Under a racing quadcopter's frame hangs a 210 g battery, 38 mm wide, in a tight strap. Two pads, one ahead of the strap and one behind, must keep it from sliding. That makes 400 a year.

Measured from the centre of the board pattern above each pad, on the frame's flat underside:

- An air opening, 20 x 12 mm with the long side crosswise, must stay free.
- Four sunk screw heads sit at the corners of a 20 mm square, in 4.2 mm counterbores. A key should still reach the outer two.
- The strap, 1.5 mm thick, begins 8.2 mm toward the craft's middle.
- The frame's underside is free to 15.9 mm outward, and is 35 mm wide at its narrowest.

The battery must rest on the pads and not on the strap. Expect wet grass, sun and grit.

Grip in wet and sun points to EPDM rubber. The shape is flat, so it is laser-cut from sheet, holes first, with no tool to pay for. The sheet is bought with a self-adhesive back, which holds the pad to the frame while the battery is off.

The sheet is 2 mm thick, 0.5 mm more than the strap, so the battery bears on rubber. The outline is 30 x 22 mm, shifted 3.8 mm outward. That leaves 1 mm to the strap and 1.1 mm to the end of the free underside.

A U-shaped cut as wide as the air opening leaves a bar 8.8 mm deep on the outer side and two legs 5 mm wide. The U opens toward the craft's middle, so a little air can reach the opening above the battery. Two 4.2 mm holes leave the outer screws within reach; the inner two lie just beyond the legs.

The model, in CadQuery:

```python
"""Battery pad. Keeps the battery from sliding; open over the frame's air hole and two screws.

The origin is below the centre of the board pattern, on the face toward the battery; the frame's underside is at z = 2. +y points outward."""

import cadquery as cq

SOLE = 2  # from the pad's lower face up to the frame's underside
STACK_PITCH = 20
STACK_SINK_D = 4.2
OPENING, OPENING_R = (20, 12), 5.5
GRIP_PAD, GRIP_PAD_T = (30, 22), SOLE  # 0.5 thicker than the strap

opening = (
    cq.Workplane("XY")
    .center(0, -OPENING[1] / 2)
    .rect(OPENING[0], 2 * OPENING[1])
    .extrude(GRIP_PAD_T)
    .edges("|Z")
    .fillet(OPENING_R)
)

pad = (
    cq.Workplane("XY")
    .center(0, 3.8)
    .rect(*GRIP_PAD)
    .extrude(GRIP_PAD_T)
    .edges("|Z")
    .fillet(2)
    .cut(opening)
    .faces(">Z")
    .workplane(origin=(0, 0, 0))
    .pushPoints([(-STACK_PITCH / 2, STACK_PITCH / 2), (STACK_PITCH / 2, STACK_PITCH / 2)])
    .hole(STACK_SINK_D)
)

result = pad
```
